This plate joins a training arm's waist reducer to its shoulder housing and turns ±165°. Heights start 1 mm above the fixed base's rim; the arm's front is at 270°.

- Reducer output: 58 mm across, face at 13 mm, eight M8 threads on a 42 mm circle from 22.5°, 5 mm dowel at radius 24, 0°.
- Housing: 214 mm across, seated at 17 mm. At radius 99 it has M5 threads at 195, 270 and 345°, and clearance holes at 70, 90 and 110°. Seats for 5 mm dowels at radius 93, 22.5 and 202.5°. Free inside to radius 84, height 26; above that its neck is open over the middle, 82 mm wide at height 33.
- Harness: 17 mm thick, rises at radius 58 between 80 and 120°. Its loop needs radius 81 free up to 11 mm. A tie mount with an M3 screw holds it under the plate at radius 69, 45°.
- Fixed stop buffer: radius 95, centred at 80°, round ends 10.6° to either side, top at 6 mm. Contact at ±167°.
- Earth leads: two M4 screws on top, at radius 36, 0 and 180°.
- Base's zero mark: a 2 mm notch in its rim at 280°, from radius 83.5 outward.

Peak torque is 204 N m, turning or tilting. 4,000 a year.

The tilting moment has to cross from a 42 mm screw circle to one of 198 mm, so the middle is a solid web. It is 14 mm thick, and 12 over the recess that centres the reducer. Its weakest place is the step down to the rim, at radius 81 to 82, where only 6 mm is left from corner to corner. There the tilt would bend an unbroken ring at up to 204,000 / (2π × 81.5) × 6 / 6² = 66 MPa. But the harness slot, with its round ends, takes 70° out of the web at the rear, where the arm's tilt pulls hardest. The other 290° have 58% of the ring's stiffness, about an axis that lies 0.22 of the radius further forward, so beside the slot I reckon with (0.91 + 0.22) / 0.58 × 66 = some 130 MPa. The casting must therefore be hardened to T6, in which A356 yields at some 185 MPa. The most loaded M8 sees 4 × 204 / (8 × 0.042) = 2.4 kN.

I cast it flat in A356 in a gravity die and turn it all over, so every seat runs true to the axis. The web rises 8 mm inside the housing, which leaves the harness its room below.

The stop is cut from the plate itself. An 18 mm track, 7 deep, runs round the underside and leaves one dog, 8 mm wide at its waist, with hollow flanks that fit the buffer's round ends. At 204 / 0.095 = 2.1 kN its root bends at about 50 MPa. A 30 mm slot with blunted edges passes the harness. The front housing screws go through from below; the rear three find threads in the rim.

CAD program (FreeCAD, mm):

```python
"""Swing plate."""

import FreeCAD as App
import Part
from FreeCAD import Vector
from math import cos, degrees, hypot, radians, sin, tan

WAYS = {"+Z": Vector(0, 0, 1), "-Z": Vector(0, 0, -1)}
PITCH = {3: 0.5, 4: 0.7, 5: 0.8}
CLEAR = {5: 5.5, 8: 9}


def polar(r, angle):
    return Vector(r * cos(radians(angle)), r * sin(radians(angle)), 0)


def circle_of(d, count, start=0):
    return [polar(d / 2, start + 360 * k / count) for k in range(count)]


def stepped(steps, edge, inside=False):
    """The (radius, z) corners of turned steps, with every outer corner chamfered."""
    sign, points = -1 if inside else 1, []
    for k, (d, low, high) in enumerate(steps):
        proud = [not 0 <= j < len(steps) or sign * (d - steps[j][0]) > 0 for j in (k - 1, k + 1)]
        points += [(d / 2 - sign * edge, low), (d / 2, low + edge)] if proud[0] else [(d / 2, low)]
        points += [(d / 2, high - edge), (d / 2 - sign * edge, high)] if proud[1] else [(d / 2, high)]
    return points


def turned(outside, inside, edge=0.5):
    """Steps (diameter, from z, to z) outside and inside; outer corners are chamfered by `edge`."""
    corners = stepped(outside, edge) + stepped(inside, edge, True)[::-1]
    points = [Vector(r, 0, z) for r, z in corners]
    profile = Part.Face(Part.makePolygon(points + points[:1]))
    return profile.revolve(Vector(0, 0, 0), Vector(0, 0, 1), 360)


def holes(way, level, at, d, depth, kind="drill", blind=False, counterbore=None):
    """A pattern of like holes in the face that looks `way` at `level`; threads stand at their major diameter."""
    down = -WAYS[way]
    tools = []
    for p in at:
        mouth = p + Vector(0, 0, level)
        tool = Part.makeCylinder(d / 2, depth, mouth, down)
        if counterbore:
            tool = tool.fuse(Part.makeCylinder(counterbore[0] / 2, counterbore[1], mouth, down))
        if blind:
            core = (d - PITCH[d] if kind == "tap" else d - 0.2) / 2
            drill_depth = depth + (2.5 * PITCH[d] if kind == "tap" else 1)
            tip = Part.makeCone(core, 0, core * tan(radians(20)), mouth + down * drill_depth, down)
            tool = tool.fuse(Part.makeCylinder(core, drill_depth, mouth, down)).fuse(tip)
        tools.append(tool)
    return tools


def track(way, level, r, width, depth, start, end):
    """A slot along an arc about the origin, with round ends."""
    inner, outer, middle = r - width / 2, r + width / 2, (start + end) / 2
    first = polar(r, start) + polar(width / 2, start - 90)
    last = polar(r, end) + polar(width / 2, end + 90)
    arcs = [
        Part.Arc(polar(outer, start), polar(outer, middle), polar(outer, end)),
        Part.Arc(polar(outer, end), last, polar(inner, end)),
        Part.Arc(polar(inner, end), polar(inner, middle), polar(inner, start)),
        Part.Arc(polar(inner, start), first, polar(outer, start)),
    ]
    slot = Part.Face(Part.Wire([a.toShape() for a in arcs])).extrude(WAYS[way] * -depth)
    return slot.translated(Vector(0, 0, level))


def notch(way, level, angle, r, rim, depth=3, width=2):
    """A zero mark in a joint's face, from radius `r` out through the rim. At zero a gauge blade slips into it and into its mate across the joint."""
    half = width / 2
    inner, outer = r + half, rim + 2 * width
    sides = Part.makePolygon([Vector(inner, -half, 0), Vector(outer, -half, 0), Vector(outer, half, 0), Vector(inner, half, 0)])
    end = Part.Arc(Vector(inner, half, 0), Vector(r, 0, 0), Vector(inner, -half, 0)).toShape()
    slot = Part.Face(Part.Wire(sides.Edges + [end])).extrude(WAYS[way] * -depth)
    return slot.rotated(Vector(0, 0, 0), Vector(0, 0, 1), angle).translated(Vector(0, 0, level))


# strain-wave unit, size 25
OUT_D = 58
OUT_AT = circle_of(42, 8, 22.5)
PIN_D, PIN_AT = 5, Vector(24, 0, 0)  # dowel in the output

SKIRT_BOLT_R = 99
UNDER_BOLTS, REAR_BOLTS = ([polar(SKIRT_BOLT_R, a) for a in angles] for angles in ((195, 270, 345), (70, 90, 110)))  # of the housing: the front three from below, the rear three from above
BASE_H = 166
BASE_BORE_R = 81
WAIST_Z = 180  # output face of the waist reducer; like BASE_H, from the base's underside
LOOP_R = 69
LOOP_ANGLE = 45
DOG_ANGLE, DOG_R, DOG_W, DOG_D, DOG_TRACK = 260, 95, 8, 204, 18
DOG_HALF = degrees((DOG_W + DOG_TRACK) / 2 / DOG_R)
ZERO_ANGLE, ZERO_R = 280, 83.5
SWING_Z, SWING_H, SWING_WEB, SKIRT_R = BASE_H + 1, 17, 14, 107  # the web carries the whole arm's tilting moment to reducer 1
SWING_LIP, SWING_RECESS = 7, 11
SWING_TOP = SWING_RECESS + SWING_WEB
SWING = turned([(DOG_D, 0, SWING_LIP), (2 * SKIRT_R - 2, SWING_LIP, SWING_H), (164, SWING_H, SWING_TOP)],
               [(2 * BASE_BORE_R, 0, SWING_RECESS), (OUT_D, SWING_RECESS, WAIST_Z - SWING_Z), (18, WAIST_Z - SWING_Z, SWING_TOP)], 0.8)
SKIRT_PINS = circle_of(186, 2, 22.5)
SWING_BOLTS = holes("-Z", SWING_LIP, UNDER_BOLTS, CLEAR[5], SWING_H - SWING_LIP, counterbore=(9.5, 5))
SWING_RIM_TAPS = holes("+Z", SWING_H, REAR_BOLTS, 5, SWING_H - SWING_LIP, "tap")
SWING_HUB = holes("+Z", SWING_TOP, OUT_AT, CLEAR[8], SWING_WEB)
SWING_PINS = holes("+Z", SWING_H, SKIRT_PINS, 5, 6, "ream", True)
SWING_RUN = track("-Z", 0, DOG_R, DOG_TRACK, SWING_LIP, DOG_ANGLE + DOG_HALF, DOG_ANGLE + 360 - DOG_HALF)  # leaves the lip, and the dog in one piece with it
SWING_CLOCK = holes("+Z", SWING_TOP, [PIN_AT], PIN_D, SWING_WEB, "ream")
SWING_ZERO = notch("-Z", 0, ZERO_ANGLE, ZERO_R, DOG_R - DOG_TRACK / 2)
SWING_TAP = holes("-Z", SWING_RECESS, [polar(LOOP_R, LOOP_ANGLE)], 3, 7, "tap", True)
SWING_EARTH_TAPS = holes("+Z", SWING_TOP, circle_of(72, 2, 180), 4, 8.5, "tap", True)  # their screws stand under the shoulder's open neck
SLOT_R, SLOT_W = 58, 30
SWING_SLOT, SLOT_EDGE = track("+Z", SWING_TOP, SLOT_R, SLOT_W, SWING_WEB, 80, 120), 1.5  # the harness passes here

plate = SWING.cut(SWING_RUN).cut(SWING_SLOT).removeSplitter()

# both mouths of the harness slot
slot_edges = [e for e in plate.Edges if isinstance(e.Curve, Part.Circle)
              and all(abs(hypot(v.X, v.Y) - SLOT_R) < SLOT_W / 2 + 0.1 for v in e.Vertexes)]
plate = plate.makeChamfer(SLOT_EDGE, slot_edges)

for pattern in (SWING_BOLTS, SWING_RIM_TAPS, SWING_HUB, SWING_PINS, SWING_CLOCK, SWING_TAP, SWING_EARTH_TAPS):
    plate = plate.cut(pattern)
plate = plate.cut(SWING_ZERO)

result = plate.removeSplitter()
Part.show(result)
```
